The roof of a welded steel cargo box is closed by four equal pieces, one behind the other.

- Together they cover 5475 mm in length. The box is 2200 mm wide over its side rails, which are 50 mm wide.
- Cross bows, 50 mm wide, lie at every 684 mm from the front edge of this field. A rear rail lies under its end.
- At the front edge the first piece meets a heavier roof plate, with no bow directly beneath its own edge.
- The pieces must meet on a bow, and leave a narrow ledge along the side rails for sealing.
- The roof carries rain, and snow of 1 kN/m². Nobody walks on it.
- It sits high on the vehicle, so weight counts.
- 120 a year.

Each piece spans two bays, so its length is 5475 / 4 = 1368.75 mm. The joints then fall on bows, with a third bow under the middle. The piece also fits a stock sheet 1500 mm wide.

It is 2190 mm across the vehicle. That leaves 5 mm of rail bare on each side, where weld and sealant find a corner to sit in.

Between two bows 634 mm is free. With both edges held, snow of 1 kN/m² stresses 1.5 mm sheet to about 89 MPa and bends it about 7 mm, which DC01 stands. The piece weighs 35 kg; 2 mm would add 12 kg to each.

The sheet is flat, without folds or holes, so there is nothing to leak except the seams.

The first piece's front edge has no bow below it and depends on its seam with the heavier plate. That bay should be tested under load.

CAD program (CadQuery, mm):

```python
"""Roof sheet."""

import cadquery as cq

HALF_W = 1100
POST = (50, 50, 3, 4)
TUBE = POST[0]
BOX_REAR = 2890
POST_X = (-2890, -2615, -1725, -1450, -600, -325, 600, 1525, 2865)
WALL_T = 1.5
ROOF_SHEETS = 4
ROOF_EDGE = 5
ROOF_FROM = POST_X[1] + TUBE / 2
ROOF_L = (BOX_REAR - ROOF_EDGE - ROOF_FROM) / ROOF_SHEETS


def plate(size, t):
    """A flat plate under z = 0."""
    return cq.Workplane("XY").rect(*size).extrude(-t)


result = plate((ROOF_L, 2 * (HALF_W - ROOF_EDGE)), WALL_T)
```
